- Keeps rain out of a data port on the back of an outdoor drone. Crews pull it off and push it on by hand, sometimes with cold fingers.
- Datum: centre of the port, on the flat panel round it.
- The port's nose stands 2 mm out of the panel. It is 12.8 × 3.4 mm with corners of 0.95 mm radius.
- A memory card in the port may stand 0.5 mm beyond the nose.
- Room on the panel: 12.5 mm to the outer side, 7.6 mm to the inner side, where a screw's head stands, 4.6 mm below the centre, where a latch stop stands, and 8 mm above.
- No load but the hand and the airflow.
- −20 to +45 °C, sun and rain.
- One cap serves either of two ports with the same nose; 16,000 a year.

Silicone stays soft at −20 °C and can be stretched over the nose, so the cap needs no catch. It is pressed in a mould.

The pocket is 12.5 × 3.1 mm, 0.15 mm a side smaller than the nose, and this stretch holds and seals it. It is 3 mm deep while the nose stands 2 mm out. The rim therefore reaches the panel, and the floor still clears a card's end by 0.5 mm.

Walls and floor are 1 mm, which makes the body 14.5 × 5.1 × 4 mm and keeps it off the latch stop below. A tab runs 4.25 mm beyond one end, level with the floor. It stands 3 mm above the panel, so a finger nail gets under it.

Nothing ties the cap to the drone, so it can be lost.

The part in CadQuery (millimetres):

```python
"""Port cap. Its rim lies on the rear panel, its floor clears the card's end, and a finger nail gets under the tab."""

import cadquery as cq

GLUE = 0.1  # bond line, a side, between the port's nose and the panel's opening, which is PORT_W x PORT_H
PORT_W = 13
PORT_H = 3.6
CAP_WALL, CAP_DEPTH, CAP_GRIP, CAP_TAB = 1, 3, 0.15, 4  # a cap is stretched over each port's nose and keeps the rain out


def port_nose(over, height):
    x, y = PORT_W / 2 - GLUE + over, PORT_H / 2 - GLUE + over
    return (
        cq.Workplane("XY")
        .box(2 * x, 2 * y, height, centered=(True, True, False))
        .edges("|Z")
        .fillet(0.95 + over)
    )


tab = (
    cq.Workplane("XY", origin=(0, 0, CAP_DEPTH))
    .box(PORT_W / 2 + CAP_WALL + CAP_TAB, PORT_H, CAP_WALL, centered=(False, True, False))
    .edges("|Z")
    .fillet(1)
)

cap = (
    port_nose(CAP_WALL - CAP_GRIP, CAP_DEPTH + CAP_WALL)
    .union(tab)
    .cut(port_nose(-CAP_GRIP, CAP_DEPTH))
)

result = cap
```
